Needed 200,000 times a year, this upper housing half of a door-lock actuator closes the drive against damp from −40 to 80 °C. Positions run right (x), rearward (y) and up (z) from where the plunger's axis meets the front wall: a PBT-GF30 base meets it at z 0 in front and −9 behind y 27, with a tongue 0.85 mm thick and 1.8 mm high set 0.95 mm in from the outline; M5 bolts pass at (−13.3, 5) and (25, 48); and both halves hold an 11.4 mm plunger tube with 7.5 mm wide pegs, a 3 mm axle thrusting 240 N at y 36 and 46, a 29.1 mm gear at y 46.7 to 54.7 and a 24.2 × 18.3 × 30.5 mm motor at x 17 from y 10.5, which must sit without play. A connector enters from the right at y 38, z 0, with its plate at x 39, a 1.5 mm O-ring on an 11 mm groove, a 4.0 × 11.4 mm tang and sprung barbs that catch at x 28.4. In front, a rubber boot grips the nose with an 18.2 mm cuff between y −4.4 and −2.4. A felt vent filter, 4.6 mm across and 3 mm thick, sits in the base at (17, 4.3) with its top at z −1, and this half must keep it in.

The base's tongue can be welded if this half is of the same PBT-GF30. Its rebate leaves a shoulder that overlaps the tongue by 0.3 mm; ultrasound melts that overlap, and a trap above takes the flash.

Because the seam drops to z −9 at the rear, the 17 mm neck for the connector is a whole round. One slide in the injection mould forms it. Its 13.4 mm bore squeezes the O-ring by a fifth: (1.5 − 1.2) / 1.5. Further in, a 4.2 × 11.6 mm keyway lines up the tang, and a 10.2 × 7.2 mm window lets the barbs spring out behind the wall.

Six crush ribs, two on the motor's flats and four at its ends, each yield by 0.1 mm and take up its size tolerance. The bearing block between y 36 and 46 is cored by a pocket from outside, which keeps its front, rear and right walls and the roof over the axle near the general 1.8 mm. Beside the axle 3.3 mm stays solid, and on the left, where the block joins the side wall, about 3.5 mm; sinks and voids are likely there. They are likelier still at the neck's root, where 4.2 mm stays solid above the keyway, and between the rear bolt's hole and the slanting wall, where about 3.6 mm does.

The model, in CadQuery:

```python
"""Cover."""

from math import atan, cos, radians, sin, tan

import cadquery as cq

WALL, DRAFT, PLAY, SLIP, FLOAT = 1.8, 1, 0.2, 0.1, 0.3  # play and float where pieces run, slip where they only go together
SLOPE = tan(radians(DRAFT))
HALF, LEDGE, EDGE_R, LEDGE_R, CORNER_R, BIG_CORNER_R, NOOK_R, BLEND_R = 17, 12, 2.2, 1.5, 3, 5.5, 0.8, 0.4
LEFT, SIDE, STEP_X, RIGHT, SLANT_X = -18.5, -9, -7, 30.5, 15
SHOULDER_Y, CHAMBER_Y, CHAMBER_R, SLANT_Y, BACK = 34.5, 41.5, 3.5, 52.5, 60.5
COVER_STEP = 2.8
NOTCH_W, NOTCH_IN, NOTCH_Z = 5.5, 1, 5.8
POCKET_W, POCKET_L, POCKET_Y = 11, 6.4, 41
BOSS_D, BOSS_RISE, FRONT_BOSS, REAR_BOSS = 9, 0.5, (-13.3, 5), (25, 48)
BOLT_D = 5.5  # M5 clearance, ISO 273; the bosses bear 0.6 N m under washers, so the door's bolts take lock nuts
FLANGE, FRONT_FLANGE_X, FRONT_FLANGE_Y, RIGHT_FLANGE_Y, REAR_FLANGE_X, CUFF_RELIEF = 2.8, (-20, 24), 11.5, (7.7, 19), (-19, 12), 25
GUSSET_T, GUSSET, BOSS_GUSSET = 1, (2.5, 3.4), (7.5, 5.5)
GUSSETS = [(x, 0, -90) for x in (18.3, 23.3)] + [(RIGHT, y, 0) for y in (8.4, 13.3, 18.2)] + [(SIDE, y, 180) for y in (29.5, 35.5)]
BACK_RIBS, BACK_RIB_T, BACK_RIB_Z = (-1.9, 1.2, 5.3, 8.4), 1.6, 14
NECK_Y, NECK_D, NECK_X, RING_D, RING_X = 38, 17, 39, 20, 33
DROP, RAMP = 9, (20, 27)  # the seam steps down to pass under the neck
NECK_BORE, WINDOW, KEYWAY, KEYWAY_X = 13.4, (10.2, 7.2), (4.2, 11.6), 34.2
NOSE_R, NOSE_L, NOSE_BORE, LIP_R, LIP_L, SLEEVE_R, SLEEVE_Y = 9.6, 5.8, 11.8, 10.5, 1.4, 7.7, -12
POCKET_Z, RIB, SADDLE_Y, REAR_BEARING_Y = 3.4, 1.3, 18, 56.3
TONGUE = 0.85
TONGUE_H = 1.8
MELT = 0.3
TRAP = 0.4
LEAD_IN, CRUSH_R, CRUSH = 0.5, 0.4, 0.1  # a crush rib yields by CRUSH
VENT_Y = 4.3
FILTER_SEAT = 4
FILTER_T = 3
CEILING, FILTER_Z, CRUSH_BACK = HALF - WALL + 0.3, WALL - NOTCH_Z, CRUSH_R - CRUSH
REAR = [(RIGHT, SLANT_Y, BIG_CORNER_R), (SLANT_X, BACK, BIG_CORNER_R), (LEFT, BACK, CHAMBER_R), (LEFT, CHAMBER_Y, CHAMBER_R)]
HOOD = (STEP_X, -SIDE, COVER_STEP, BACK / 3, CORNER_R, CORNER_R)  # over the end of the plunger's run
RIM = [(SIDE, 0, CORNER_R), (RIGHT, 0, BIG_CORNER_R), *REAR, (SIDE, CHAMBER_Y, NOOK_R)]
MOTOR_D, MOTOR_FLATS, MOTOR_L, MOTOR_Y = 24.2, 18.3, 30.5, 10.5  # 280-size flat can
CAN_BOSS_D = 6.2
CAP_BOSS_D = 10
MOTOR_BOSS_L = 2
MODULE = 0.5
PINION_TEETH = 11
WHEEL_TEETH = 57
GEAR_Y = 50.7
AXLE_D = 3
NUT_Y = 27
MOTOR_X = MODULE * (PINION_TEETH + WHEEL_TEETH) / 2
PEG_W = 7.5
RAIL_X, RAIL_Z = (PEG_W + RIB) / 2 + PLAY, LEDGE - WALL
BOOT_Y = (-19.6, -2.4)
BARB_L = 1.6
BARB_ROOM = 2 * (BARB_L + 2 * FLOAT + PLAY)


def pad(x, y, width, length, root, tip, taper=DRAFT / 2):
    """A drafted post, width by length at its root."""
    foot = cq.Plane((x, y, root), (1, 0, 0), (0, 0, tip - root))
    return cq.Workplane(foot).rect(width, length).extrude(abs(tip - root), taper=taper)


def outline(corners, z=0, inset=0):
    """A closed wire at height z on (x, y, radius) corners, ready to extrude."""
    face = cq.Face.makeFromWires(cq.Wire.makePolygon([cq.Vector(x, y, z) for x, y, _ in corners], close=True))
    for x, y, r in corners:
        if r:
            corner = min(face.Vertices(), key=lambda v: (v.Center() - cq.Vector(x, y, z)).Length)
            face = face.fillet2D(r, [corner])
    wire = face.outerWire()
    if inset:
        wire = wire.offset2D(-inset)[0]
    return cq.Workplane("XY", origin=(0, 0, z)).add(wire).toPending()


def prism(corners, inset=0):
    """An upright block through both halves."""
    return outline(corners, -HALF, inset).extrude(2 * HALF)


def oblong(left, right, front, back, left_r=EDGE_R, right_r=EDGE_R):
    return [(left, front, left_r), (right, front, right_r), (right, back, right_r), (left, back, left_r)]


def tier(corners, top, edge_r, inset=0):
    """A drafted block from the low seam up to top, with a rounded upper edge."""
    # The corners hold at z = 0, so the foot is wider by the draft
    block = outline(corners, -DROP, inset - DROP * SLOPE).extrude(DROP + top - inset, taper=DRAFT)
    return block.faces(">Z").edges().fillet(edge_r)


def under_seam(rise=0, far=120):
    """All that lies below the stepped seam, lifted by rise."""
    # Lifted square to the ramp as well, the seam's bends move along y
    shift = rise * tan(atan(DROP / (RAMP[1] - RAMP[0])) / 2)
    return (
        cq.Workplane("YZ", origin=(-far, 0, 0))
        .polyline([(-far, -far), (far, -far), (far, -DROP), (RAMP[1], -DROP), (RAMP[0], 0), (-far, 0)])
        .close()
        .extrude(2 * far)
        .translate((0, shift, rise))
    )


def along_seam(plan, low, high):
    """A layer of this plan that follows the seam."""
    return plan.intersect(under_seam(high)).cut(under_seam(low))


def crown(step):
    return [(STEP_X, step, CORNER_R), (RIGHT, step, CORNER_R), *REAR, (STEP_X, CHAMBER_Y, NOOK_R)]


def nose(section):
    """Half a round about the plunger's axis, from (radius, y) corners; its end has draft."""
    end = section[-1][1]
    half = (
        cq.Workplane("XY")
        .polyline([(0, section[0][1]), *section, (0, end)])
        .close()
        .revolve(180, (0, 0, 0), (0, -1, 0))
    )
    beyond = (
        cq.Workplane("YZ", origin=(-HALF, 0, 0))
        .polyline([(end - SLOPE, -1), (end + HALF * SLOPE, HALF), (end - 1, HALF), (end - 1, -1)])
        .close()
        .extrude(2 * HALF)
    )
    return half.cut(beyond)


def pocket():
    return pad(0, POCKET_Y, POCKET_W, POCKET_L, HALF, POCKET_Z, DRAFT)


def bolt_corner(r):
    """The rear boss with the corner behind it, as corners that reach past the walls."""
    turn, far = atan((RIGHT - SLANT_X) / (BACK - SLANT_Y)), 2 * HALF
    x, y = REAR_BOSS[0] - r / tan(turn / 2), REAR_BOSS[1] - r
    return [(x, y, r), (x + far, y, 0), (x + far * cos(turn), y + far * sin(turn), 0)]


def room(step):
    # The inside of a housing half, back upward
    return (
        tier(crown(step), HALF, 0.5, WALL)
        .union(tier(oblong(*HOOD), HALF, 0.5, WALL))
        .union(tier(RIM, LEDGE, 0.5, WALL))
        .cut(pad(MOTOR_X, 0, NOTCH_W + 2 * WALL, 2 * (step + NOTCH_IN + WALL + HALF * SLOPE), HALF, NOTCH_Z - WALL))
    )


def shell(step, boss_top, boss_r):
    """What both halves share, back upward."""
    left, right, notch_y, lap = MOTOR_X - NOTCH_W / 2, MOTOR_X + NOTCH_W / 2, step + NOTCH_IN, CORNER_R + 1
    # Crown with its notch
    half = (
        tier(crown(step), HALF, EDGE_R)
        .cut(pad(MOTOR_X, notch_y, NOTCH_W, 2 * lap, HALF + 1, 0))
        .edges(cq.selectors.BoxSelector((left - 1, 0, 1), (right + 1, notch_y, LEDGE)))
        .fillet(BLEND_R)
        .union(tier(oblong(left - lap, right + lap, notch_y, BACK / 3, CORNER_R, CORNER_R), HALF, EDGE_R))
    )
    # Ledges on both sides of the notch, its floor, and the shoulder
    half = (
        half.union(tier(oblong(SIDE, left, 0, GEAR_Y, left_r=CORNER_R), LEDGE, LEDGE_R))
        .union(tier(oblong(right, RIGHT, 0, BACK / 3, right_r=BIG_CORNER_R), LEDGE, LEDGE_R))
        .union(tier(oblong(left - lap, right + lap, 0, BACK / 3, 1, 1), NOTCH_Z, 0.3))
        .union(tier(oblong(SIDE, 0, SHOULDER_Y, SLANT_Y), HALF, LEDGE_R))
    )
    # The blend between shoulder and gear chamber ends just short of the flat top, where the two run out
    nook = (
        cq.Workplane("XY")
        .box(LEDGE_R - 0.2 + 3, 8, 3 * HALF, centered=(False, False, True))
        .translate((SIDE - 3, CHAMBER_Y - 3.5, 0))
    )
    blended = (
        half.intersect(nook)
        .edges(cq.selectors.NearestToPointSelector((SIDE, CHAMBER_Y, NOTCH_Z)))
        .fillet(BLEND_R)
    )
    half = half.cut(nook).union(blended)
    # The pocket cores out the spindle's bearing block; its mouth is rounded on all sides but the left
    mouth = cq.selectors.BoxSelector(
        (-1, POCKET_Y - POCKET_L, HALF - 0.1), (POCKET_W, POCKET_Y + POCKET_L, HALF + 0.1)
    )
    half = half.cut(pocket()).edges(mouth).fillet(LEDGE_R)
    # Bosses, the web to the front one, and the cored nose with a lip for the boot and a sleeve that guides the plunger
    for x, y in (FRONT_BOSS, REAR_BOSS):
        half = half.union(cq.Solid.makeCone(BOSS_D / 2 + boss_top * SLOPE, BOSS_D / 2, boss_top, cq.Vector(x, y, 0)))
    half = (
        half.union(pad(SIDE, FRONT_BOSS[1], WALL, 2 * WALL, 0, LEDGE - WALL))
        .union(nose([(NOSE_R, WALL), (NOSE_R, LIP_L - NOSE_L), (LIP_R, LIP_L - NOSE_L), (LIP_R, 0.6 - NOSE_L), (NOSE_R, -NOSE_L)]))
        .union(nose([(SLEEVE_R, 0), (SLEEVE_R, SLEEVE_Y)]))
        .cut(room(step))
        .cut(nose([(-SIDE - WALL, 0), (-SIDE - WALL, WALL - NOSE_L)]))
    )
    # The rear boss fills its corner inside
    filling = outline(bolt_corner(boss_r), CEILING).extrude(-CEILING - DROP, taper=DRAFT / 2)
    return half.union(filling.intersect(prism(RIM, WALL / 2)))


def flanges():
    """Lands for the welder's horn and nest."""
    (left, right), round_boss = FRONT_FLANGE_X, FRONT_FLANGE_Y - FRONT_BOSS[1]
    return (
        prism([(left, -FLANGE, 0.3), (right, -FLANGE, 0.3), (right, FRONT_FLANGE_Y, 0.3), (left, FRONT_FLANGE_Y, round_boss)])
        .union(prism(oblong(0, RIGHT + FLANGE, *RIGHT_FLANGE_Y, 0.3, 0.3)))
        .union(prism(oblong(SIDE - FLANGE, 0, 0, SLANT_Y)))
        .union(prism(oblong(*REAR_FLANGE_X, SLANT_Y, BACK + FLANGE, 1, 1)))
        .cut(prism(RIM, WALL - 0.3))
        .cut(cq.Workplane("XY").box(2 * NOSE_R - WALL, 3 * FLANGE, 2 * HALF))
        .cut(cq.Workplane("XY").box(CUFF_RELIEF, FLANGE, 2 * HALF).translate((0, BOOT_Y[1] - FLANGE / 2, 0)))
    )


def sealed(inset, reach):
    # The plan of the sealed room, which reaches into the nose and leaves the rear bolt outside
    return (
        prism(RIM, inset)
        .union(cq.Workplane("XY").box(-2 * (SIDE + inset), 2 * reach, 2 * HALF))
        .cut(prism(bolt_corner(BOLT_D / 2 + SLIP + inset)))
    )


def weld_ring(outer, inner, height):
    # A ring on the seam, between two insets of the sealed room
    return along_seam(sealed(outer, NOSE_L - outer), 0, height).cut(sealed(inner, NOSE_L))


def rebate():
    # The cover's side of the weld: a lead-in, then the shoulder that the base's tongue melts, with a trap for the flash above it
    return [weld_ring(WALL - TONGUE - SLIP / 2, WALL + TRAP, LEAD_IN), weld_ring(WALL - TONGUE + MELT, WALL + TRAP, TONGUE_H + TRAP)]


def ribs():
    # Guide rails, motor saddles and both bearing blocks, back upward; all stop short of the other half's
    left, right, front, back = MOTOR_X - MOTOR_FLATS / 2 - RIB, RIGHT - RIB, COVER_STEP + RIB, BACK - RIB
    inside = pad(-WALL / 4, POCKET_Y, POCKET_W + 2.5 * WALL, POCKET_L + 2 * WALL, CEILING, SLIP)
    for x in (-RAIL_X, RAIL_X):
        inside = inside.union(pad(x, (front + POCKET_Y) / 2, RIB, POCKET_Y - front, CEILING, RAIL_Z))
    for y in (MOTOR_Y - RIB / 2 - SLIP, SADDLE_Y, MOTOR_Y + MOTOR_L + RIB / 2 + SLIP):
        inside = inside.union(pad((left + right) / 2, y, right - left, RIB, CEILING, SLIP))
    return inside.cut(pocket()).union(
        pad(0, (REAR_BEARING_Y + back) / 2, AXLE_D + 2 * WALL, back - REAR_BEARING_Y, CEILING, SLIP)
    )


def motor_can(grow=0):
    """The motor along +y."""
    flats = cq.Workplane("XY").box(MOTOR_FLATS + 2 * grow, MOTOR_L, MOTOR_D + 1, centered=(True, False, True))
    can = cq.Workplane("ZX").circle(MOTOR_D / 2 + grow).extrude(MOTOR_L).intersect(flats)
    for y, d in ((0, CAN_BOSS_D), (MOTOR_L, CAP_BOSS_D)):
        can = can.union(cq.Workplane("ZX", origin=(0, y - MOTOR_BOSS_L, 0)).circle(d / 2).extrude(2 * MOTOR_BOSS_L))
    return can


def bores():
    # Bolt holes, the axle's bearings, the motor's room and the plunger's bore
    depth = DROP + HALF + BOSS_RISE
    cut = (
        cq.Workplane("ZX", origin=(0, NUT_Y, 0))
        .circle((AXLE_D + PLAY) / 2)
        .extrude(BACK - WALL - NUT_Y)
        .union(motor_can(SLIP).translate((MOTOR_X, MOTOR_Y, 0)))
        .union(cq.Workplane("ZX", origin=(0, SLEEVE_Y, 0)).circle(NOSE_BORE / 2).extrude(2 * WALL - SLEEVE_Y))
    )
    for x, y in (FRONT_BOSS, REAR_BOSS):
        cut = cut.union(cq.Solid.makeCone((BOLT_D + depth * SLOPE) / 2, BOLT_D / 2, depth, cq.Vector(x, y, -DROP)))
    return cut


def gusset(reach, height):
    """A three-cornered rib on the flange, reaching along +x."""
    above = (
        cq.Workplane("XZ", origin=(0, GUSSET_T, 0))
        .polyline([(0, height), (reach, 0.4), (reach, height)])
        .close()
        .extrude(2 * GUSSET_T)
    )
    return pad((reach - GUSSET_T) / 2, 0, reach + GUSSET_T, GUSSET_T, 0, height).cut(above)


def crush_rib(length):
    # It runs along z from a pointed end, which its mate meets first
    return (
        cq.Workplane("XZ")
        .polyline([(0, 0), (SLIP / 2, 0), (CRUSH_R, RIB), (CRUSH_R, length), (0, length)])
        .close()
        .revolve(360, (0, 0, 0), (0, 1, 0))
    )


cover = shell(COVER_STEP, HALF + BOSS_RISE, BOLT_D / 2 + RIB + PLAY)
neck = outline([
    (RIGHT - 1, NECK_Y, 0),
    (NECK_X, NECK_Y, 0),
    (NECK_X, NECK_Y + NECK_D / 2, 0.6),
    (RING_X, NECK_Y + NECK_D / 2 + 0.1, 0.6),
    (RING_X, NECK_Y + RING_D / 2, 0.6),
    (RIGHT - 1, NECK_Y + RING_D / 2 + 0.1, 0),
]).revolve(360, (0, NECK_Y, 0), (1, NECK_Y, 0))
cover = cover.union(neck).cut(under_seam()).union(along_seam(flanges(), 0, WALL))

# Blends at the roots of the long ledge, notch, flanges and bosses; the short ledge's is left sharp
bosses = [(x, y - BOSS_D / 2, z) for (x, y), z in ((FRONT_BOSS, WALL), (REAR_BOSS, HALF))]
for root in ((0, COVER_STEP, LEDGE), (MOTOR_X, COVER_STEP + NOTCH_IN, NOTCH_Z), (MOTOR_X, 0, WALL),
             (RIGHT, FRONT_FLANGE_Y, WALL), *bosses):
    point = cq.Vertex.makeVertex(*root)
    nearest = min(cover.edges().vals(), key=lambda edge: edge.distance(point))
    cover = cover.newObject([nearest]).fillet(BLEND_R)

# Gussets on the flanges, and the ribs on the back
for x, y, turn in GUSSETS:
    z = WALL if y < RAMP[0] else WALL - DROP
    cover = cover.union(gusset(*GUSSET).rotate((0, 0, 0), (0, 0, 1), turn).translate((x, y, z)))
cover = cover.union(
    gusset(*BOSS_GUSSET)
    .rotate((0, 0, 0), (0, 0, 1), -90)
    .translate((FRONT_BOSS[0] - (BOSS_D - GUSSET_T / 2) / 2, FRONT_BOSS[1], WALL))
)
for x in BACK_RIBS:
    cover = cover.union(pad(x, BACK + (GUSSET[0] - GUSSET_T) / 2, BACK_RIB_T, GUSSET[0] + GUSSET_T, WALL - DROP, BACK_RIB_Z))
cover = cover.union(ribs())
for tool in (bores(), *rebate()):
    cover = cover.cut(tool)

# Crush ribs grip the motor's flats and ends, and a post keeps the vent's filter in its seat
crush = crush_rib(CEILING - LEAD_IN).val()
for y, grid in ((SADDLE_Y, (MOTOR_FLATS + 2 * CRUSH_BACK, 1, 2, 1)),
                (MOTOR_Y + MOTOR_L / 2, (CAP_BOSS_D + 2 * RIB, MOTOR_L + 2 * CRUSH_BACK, 2, 2))):
    cover = cover.union(
        cq.Workplane("XY", origin=(MOTOR_X, y, LEAD_IN)).rarray(*grid).eachpoint(lambda loc: crush.moved(loc), True)
    )
cover = cover.union(pad(MOTOR_X, VENT_Y, FILTER_SEAT - 1, RIB, NOTCH_Z - RIB, FILTER_Z + FILTER_T + PLAY))

# Seal bore, a window for the connector's barbs, and a long keyway that lines its tang up before the blades reach the motor
cover = (
    cover.copyWorkplane(cq.Workplane("YZ", origin=(NECK_X, NECK_Y, 0)))
    .cskHole(NECK_BORE, NECK_BORE + 0.8, 60, NECK_X - RIGHT)
    .union(
        cq.Workplane("XY")
        .box(KEYWAY_X - RIGHT, KEYWAY[0] + 2 * RIB, NECK_BORE + PLAY, centered=(False, True, True))
        .translate((RIGHT, NECK_Y, 0))
    )
)
through = KEYWAY_X - RIGHT + WALL + BARB_ROOM / 2
for opening in (WINDOW, KEYWAY):
    cover = cover.cut(
        cq.Workplane("XY").box(through, *opening, centered=(False, True, True)).translate((KEYWAY_X - through, NECK_Y, 0))
    )

result = cover
```
